- This cover closes the port wing of an underwater inspection vehicle over its foam floats, so that lines slide off.
- Datum: x aft, y outboard from the centre plane, z up from the ground.
- Deck plate: top at z = 235, edge at y = 70. The cover finishes flush with it.
- Fixing blocks with M3 threads at y = 78: under the deck at x = −131 and 172, and on a 72° slope at x = −309, z = 173.
- The foam takes screws in the flank at x −137, z 191 and x 72, z 192.
- Float bolts with 12 mm washers, reached from the side: x −85, z 187 and x 104, z 213.
- Lift thruster: 113 mm ring centred on x −14, y 143, z 215; its jet leans 15° inboard.
- Bow thruster: 120 mm ring, axis level at z = 132, pointing ahead and 33° inboard, exit centre at x −327, y 122.
- Room: out to y = 250.
- Knocks, sun, sea water. 150 a year.

At 150 a year a forming mould pays and an injection tool for a piece over 600 mm long hardly does. I form the shell from ABS sheet with a 2 mm wall, trim it on the router and drill it. Bare ABS turns brittle in the sun, so the sheet must have a co-extruded ASA layer on its outside.

The flank and the stern lean 8° and the bow more, so the shell comes off its mould. The long edge is rounded to 8 mm, which also lets a line slide over it.

The lift jet leans inboard and crosses the deck at y = 138, so the 118 mm opening is centred there. Only 8.5 mm of sheet would remain between it and the inner edge, so the opening runs out through that edge.

An arch over the bow thruster stands 61 mm above its axis, 1 mm clear of the ring. Holes of 13 mm leave the float bolts within reach; a third one lies near the stern. The screw holes are 3.4 mm in deck and bow, and 4 mm in the flank.

The shell takes knocks, so two edges keep off the holes beside them. An arch rounded to 55 mm would leave only 1.6 mm of sheet to the bow screw's hole, so its inboard end slants past the hole and leaves 4.6 mm. The slant comes as near as 55 mm to the thruster's axis, but there it lies ahead of the ring and outside its 107 mm bore. Level with the exit it passes 58 mm from the axis, still over 1 mm clear, as the ring narrows to 113 mm there. A lower edge in one plain sweep would leave 2.7 mm under the hole for the fore float bolt, so the edge dips 4 mm there and leaves 6.9 mm.

The part in CadQuery (millimetres):

```python
"""Port shell. Here y points to starboard, so the port shell lies at negative y: the starboard one is drawn, and mirrored at the end."""

import math
import cadquery as cq

CLEARANCE = {2: 2.4, 3: 3.4, 4: 4.5, 5: 5.5, 6: 6.6}
DECK_Z = 235
FRAME_Y, FRAME_T = 64, 6
FRAME_OUT = FRAME_Y + FRAME_T
SHELL_T, SHELL_EDGE_R, SHELL_LEAN = 2, 8, 8
SHELL_IN = FRAME_OUT + 0.5
SHELL_R, SHELL_CENTRE_Y, SHELL_WAIST_Z = 819, -600, 180  # the flank is one cone
SHELL_PROFILE = [(-328, 120, 0), (-301, 205, 45), (-245, DECK_Z, 160), (300, DECK_Z, 38), (316, 120, 0)]  # x, z, corner radius
SKIRT = [(-290, 193, 0), (-215, 193, 500), (-85, 172, 300), (0, 176, 600), (110, 191, 600), (240, 194, 400), (285, 190, 60), (330, 190, 0)]  # dips under the fore bolt's hole
OPENING_D, OPENING_Y = 118, 138
DECK_SCREW_X, DECK_SCREW_Y = (-131, 172), 78
LIP_SCREW_Z = 174
FLANK_SCREWS = [(-137, 191), (72, 192)]  # x, z
FORE_BOLTS = [(-85, 187, 140), (-208, 212, 100)]  # x, z, length; the second lies under the shell
AFT_BOLTS = [(104, 213, 130), (142, 207, 100)]
RECESS_D = 13
TAIL_RECESS = (273, 218)
THRUST_Y, THRUST_Z, TOE = 122, 132, 33
EXIT_X = {-1: -327, 1: 280}
LIFT_X = -14
ARCH_H = 61
ARCH_R = 30
ARCH_SLANT = [(-ARCH_H, 25, ARCH_R), (-18, 55)]  # the arch's inboard end, which keeps off the bow screw's hole


def sin(degrees):
    return math.sin(math.radians(degrees))


def cos(degrees):
    return math.cos(math.radians(degrees))


def tan(degrees):
    return math.tan(math.radians(degrees))


def outline(points, workplane):
    """A closed wire through points (u, v) or (u, v, r) on a workplane: r > 0 rounds that corner. The first corner is sharp."""
    wire = workplane.moveTo(*points[0][:2])
    for before, here, after in zip(points, points[1:], points[2:] + points[:1]):
        r = here[2] if len(here) > 2 else 0
        if not r:
            wire = wire.lineTo(*here[:2])
            continue
        corner = cq.Vector(*here[:2])
        back = (cq.Vector(*before[:2]) - corner).normalized()
        on = (cq.Vector(*after[:2]) - corner).normalized()
        half = math.degrees(back.getAngle(on)) / 2
        run = r / tan(half)
        start, end = corner + back * run, corner + on * run
        middle = corner + (back + on).normalized() * (r / sin(half) - r)
        wire = wire.lineTo(start.x, start.y).threePointArc((middle.x, middle.y), (end.x, end.y))
    return wire.close()


def level_thruster(end, side):
    """z looks out along the jet, and y inboard."""
    return cq.Plane(origin=(EXIT_X[end], side * THRUST_Y, THRUST_Z), xDir=(0, 0, end * side), normal=(end * cos(TOE), -side * sin(TOE), 0))


def flank(x, z, inset=0):
    """The place on the starboard flank at x and z, looking out."""
    radius = SHELL_R - inset - (z - SHELL_WAIST_Z) * tan(SHELL_LEAN)
    y = math.sqrt(radius**2 - x**2)
    return (x, y + SHELL_CENTRE_Y, z), (x / radius * cos(SHELL_LEAN), y / radius * cos(SHELL_LEAN), sin(SHELL_LEAN))


def shell_seats():
    """Where a shell block bears under the shell: x, z, and the turn about y from flat."""
    (x0, z0, _), (x1, z1, _) = SHELL_PROFILE[:2]
    slope = math.degrees(math.atan2(z1 - z0, x1 - x0))
    lip = (x0 + (LIP_SCREW_Z - z0) / tan(slope) + SHELL_T * sin(slope), LIP_SCREW_Z - SHELL_T * cos(slope), -slope)
    return [lip, *((x, DECK_Z - SHELL_T, 0) for x in DECK_SCREW_X)]


def wing_body(inset):
    """The starboard wing as a solid, inset from the shell's outside."""
    (x0, z0, _), *middle, (x1, z1, _) = SHELL_PROFILE
    profile = outline(
        [(x0, z0), *middle, (x1, z1), (x1, z1 - 20), (x0, z0 - 20)],
        cq.Workplane("XZ", origin=(0, FRAME_Y - 20, 0)),
    )
    if inset:
        profile = profile.offset2D(-inset, "intersection")
    low, high = z0 + 5, DECK_Z + 5
    r_low, r_high = (SHELL_R - inset - (z - SHELL_WAIST_Z) * tan(SHELL_LEAN) for z in (low, high))
    cone = cq.Solid.makeCone(r_low, r_high, high - low, pnt=cq.Vector(0, SHELL_CENTRE_Y, low))
    return (
        profile.extrude(-200)
        .intersect(cq.Workplane(obj=cone))
        .faces("%CONE")
        .edges()
        .filter(lambda e: e.Center().z > low + 1)
        .fillet(SHELL_EDGE_R - inset)
    )


def shell_holes():
    """Place on the starboard shell, the way out, and diameter."""
    holes = []
    for x, z, turn in shell_seats():
        way = (sin(turn), 0, cos(turn))
        holes.append(((x + SHELL_T * way[0], DECK_SCREW_Y, z + SHELL_T * way[2]), way, CLEARANCE[3]))
    holes += [(*flank(x, z), 4) for x, z in FLANK_SCREWS]
    return holes + [(flank(x, z)[0], (0, 1, 0), RECESS_D) for x, z in (FORE_BOLTS[0][:2], AFT_BOLTS[0][:2], TAIL_RECESS)]


def shell_trim():
    """What is cut off under the skirt, and the arch over the bow thruster."""
    skirt = outline([*SKIRT, (SKIRT[-1][0], 100), (SKIRT[0][0], 100)], cq.Workplane("XZ")).extrude(-250)
    arch = outline(
        [(-ARCH_H, -70), *ARCH_SLANT, (30, 55), (30, -70)],
        cq.Workplane(level_thruster(-1, 1)).workplane(offset=50),
    ).extrude(-115)
    return skirt.union(arch)


def shell_opening():
    top = cq.Workplane("XY", origin=(LIFT_X, 0, DECK_Z + 1))
    slot = top.center(0, SHELL_IN).rect(OPENING_D / 2 + 10, 50).extrude(-SHELL_T - 2)
    return top.center(0, OPENING_Y).circle(OPENING_D / 2).extrude(-SHELL_T - 2).union(slot)


def make_starboard_shell():
    inboard = cq.Workplane("XY").box(800, SHELL_IN, 300, centered=(True, False, False))
    shell = wing_body(0).cut(wing_body(SHELL_T)).cut(inboard).cut(shell_trim()).cut(shell_opening())
    for point, way, d in shell_holes():
        rod = cq.Workplane(cq.Plane(origin=point, normal=way)).workplane(offset=-8).circle(d / 2).extrude(14)
        shell = shell.cut(rod)
    return shell


result = make_starboard_shell().mirror("XZ")
```
